- What it does: holds the foot hinge of a push rod on a turning table.
- Datum: the hinge axis, level, 16.5 mm above the table; x runs along it.
- Bearings: two flanged ball bearings, 8 x 16 x 5, flange 18 x 1.1 on the outer side. Their inner faces are 61 mm apart, and their outer rings must be tight.
- Pins come in from outside. Their heads, 10.3 mm across, end 37.3 mm from the middle.
- Between the bearings a joint rocks by 1.5 degrees and reaches up to 11.5 mm below the axis.
- Above: the rod's case begins 21.5 mm over the axis.
- Table: M4 threads at x = ±22, y = ±16.5, and a groove 24 x 8 x 2 along x for location.
- Load: 1200 N up or down in a jam, shared by both bearings.
- Ten a year, for indoor use.

Both bearings must lie in line, so the two ears and the floor are one piece, milled from a 6061-T6 block, and both ears are reamed in one pass.

The floor can't be thick, because the joint comes within 5 mm of the table. At 4 mm it leaves 1 mm of air. In a jam each ear pulls up with 600 N, 10.5 mm outside the screws. Across the two screw holes this gives 600 × 10.5 / 93 = 68 MPa, about a quarter of the alloy's yield.

The ears are 9.5 mm thick. The seat takes the inner 3.9 mm and stops the bearing at its flange. Outside it a 20 mm counterbore gives access for pressing and hides the pin's head. The ears end 12.5 mm above the axis, 9 mm below the rod's case. A tongue under the floor fits the table's groove.

The model, in CadQuery:

```python
"""Lower clevis."""

import cadquery as cq

HINGE_Z = 117.5
METRIC = {2: (0.4, 2.4, 4.4, 3.8, 1.5), 2.5: (0.45, 2.9, 5, 4.5, 2), 3: (0.5, 3.4, 6, 5.5, 2.5), 4: (0.7, 4.5, 7.5, 7, 3),
          5: (0.8, 5.5, 9.5, 8.5, 4), 6: (1, 6.6, 11, 10, 5), 8: (1.25, 9, 15, 13, 6), 10: (1.5, 11, 18, 16, 8)}
B688 = (8, 16, 5)
RIM688_D, RIM688_T = 18, 1.1  # the flange of an F688
PLAY = 0.04
EYE_SEAT = B688[1] - 0.01
TONGUE_L, TONGUE_W, TONGUE_H = 24, 8, 2  # round-ended tongue that locates and clocks a bolted piece
GEAR_Z = 85
GEAR_WEB = 5
TABLE_T = 11
TABLE_Z = GEAR_Z + GEAR_WEB + TABLE_T
EYE_T = B688[2] - RIM688_T
CLEVIS_L, CLEVIS_W, CLEVIS_T, CLEVIS_H, CLEVIS_IN = 80, 44, 4, 29, 30.5
CLEVIS_SCREWS = [(x * 22, y * 16.5) for x in (-1, 1) for y in (-1, 1)]


def bearing_eye(inside, outside, lead=0.3):
    """The bore of an F688 seat on +x. The bearing is pressed in from outside up to its flange, on the bench."""
    seat_r, rim_r = EYE_SEAT / 2, RIM688_D / 2 + 1
    face = inside + EYE_T
    return (
        cq.Workplane("XY")
        .polyline([
            (0, 0), (0, seat_r), (face - lead, seat_r), (face, seat_r + lead),
            (face, rim_r), (outside, rim_r), (outside, 0),
        ])
        .close()
        .revolve(360, (0, 0, 0), (1, 0, 0))
    )


foot = TABLE_Z - HINGE_Z
gap = cq.Workplane("XY", origin=(0, 0, foot + CLEVIS_T)).box(
    2 * CLEVIS_IN, CLEVIS_W, CLEVIS_H, centered=(True, True, False)
)
eye = bearing_eye(CLEVIS_IN, CLEVIS_L / 2)

clevis = (
    cq.Workplane("XY", origin=(0, 0, foot))
    .box(CLEVIS_L, CLEVIS_W, CLEVIS_H, centered=(True, True, False))
    .edges("|X and >Z")
    .fillet(4)
    .cut(gap)
    .cut(eye)
    .cut(eye.mirror("YZ"))
    .copyWorkplane(cq.Workplane("XY", origin=(0, 0, foot + CLEVIS_T)))
    .pushPoints(CLEVIS_SCREWS)
    .hole(METRIC[4][1], CLEVIS_T)
    .copyWorkplane(cq.Workplane("XY", origin=(0, 0, foot)))
    .slot2D(TONGUE_L - PLAY, TONGUE_W - PLAY)
    .extrude(-(TONGUE_H - 0.2))
)

result = clevis
```
